- Hinge pin of a clear guard over a machine's jaws. The guard swings 169 degrees by hand.
- Across the machine, from the middle: a plastic switch cam fills 5.8 mm to each side. Steel plates with 4.06 mm bearings follow from 6 to 10 mm, and the guard's ears end at 14 mm.
- Cam and left ear must turn with the pin as one, because the cam tells a safety switch that the guard is shut. Their bores are made to suit the pin, with about 0.1 mm of play.
- Torque on the cam is tiny: a switch lever of 0.25 N at 7.5 mm.
- The pin goes in from the right, by hand, and comes out again when the switch is set.
- It must not work loose.
- 1,500 a year.

The pin has to drive the cam as well as carry the guard, yet slide out by hand, so nothing can be pressed on. I mill a flat 0.8 mm deep along its left half. D-shaped bores in the left ear and the cam then turn with it.

The flat stops at the middle of the pin. The step there meets the cam and sets how far the pin goes in from the right. A DIN 6799 clip, in a 2.3 mm groove just outside the left ear, stops it coming back. Step and clip together hold it both ways.

The pin is 4 mm bright bar in free-cutting steel, 31.5 mm long, with chamfered ends, and blackened. The torque is only 0.25 × 7.5 = 1.9 N mm, so it needs no hardening.

The part in build123d (millimetres):

```python
"""Guard pin."""

from build123d import *

DOOR_CLIP = (2.3, 6, 0.6)
CLIP_PLAY = 0.05
PIN_LEAD = 0.4
GUARD_PIN_D = 4
GUARD_FLAT = 1.2
GUARD_BOSS_HALF = 14
GUARD_PIN_L = 2 * GUARD_BOSS_HALF + 3.5
GUARD_CLIP, GUARD_CLIP_Z = DOOR_CLIP, GUARD_BOSS_HALF + 0.1  # outside the left ear


def plain_pin(d, length, lead=PIN_LEAD):
    with BuildPart() as pin:
        Cylinder(d / 2, length)
        chamfer(pin.edges().filter_by(GeomType.CIRCLE), lead)
    return pin.part


def keyed_pin(play=0):
    """The flat keys the pin to the guard's left ear and to the guard cam."""
    with BuildPart() as pin:
        add(plain_pin(GUARD_PIN_D + play, GUARD_PIN_L))
        with Locations((GUARD_FLAT, 0, 0)):
            Box(GUARD_PIN_D, GUARD_PIN_D, GUARD_PIN_L, align=(Align.MIN, Align.CENTER, Align.MAX), mode=Mode.SUBTRACT)
    return pin.part


def ring(bore, outside, height):
    with BuildPart() as part:
        with BuildSketch():
            Circle(outside / 2)
            Circle(bore / 2, mode=Mode.SUBTRACT)
        extrude(amount=height)
    return part.part


root, _, t = GUARD_CLIP
with BuildPart() as pin:
    add(keyed_pin())
    with Locations((0, 0, -GUARD_CLIP_Z - t - CLIP_PLAY)):  # groove for a DIN 6799 clip
        add(ring(root, 2 * root, t + CLIP_PLAY), mode=Mode.SUBTRACT)

result = pin.part
```
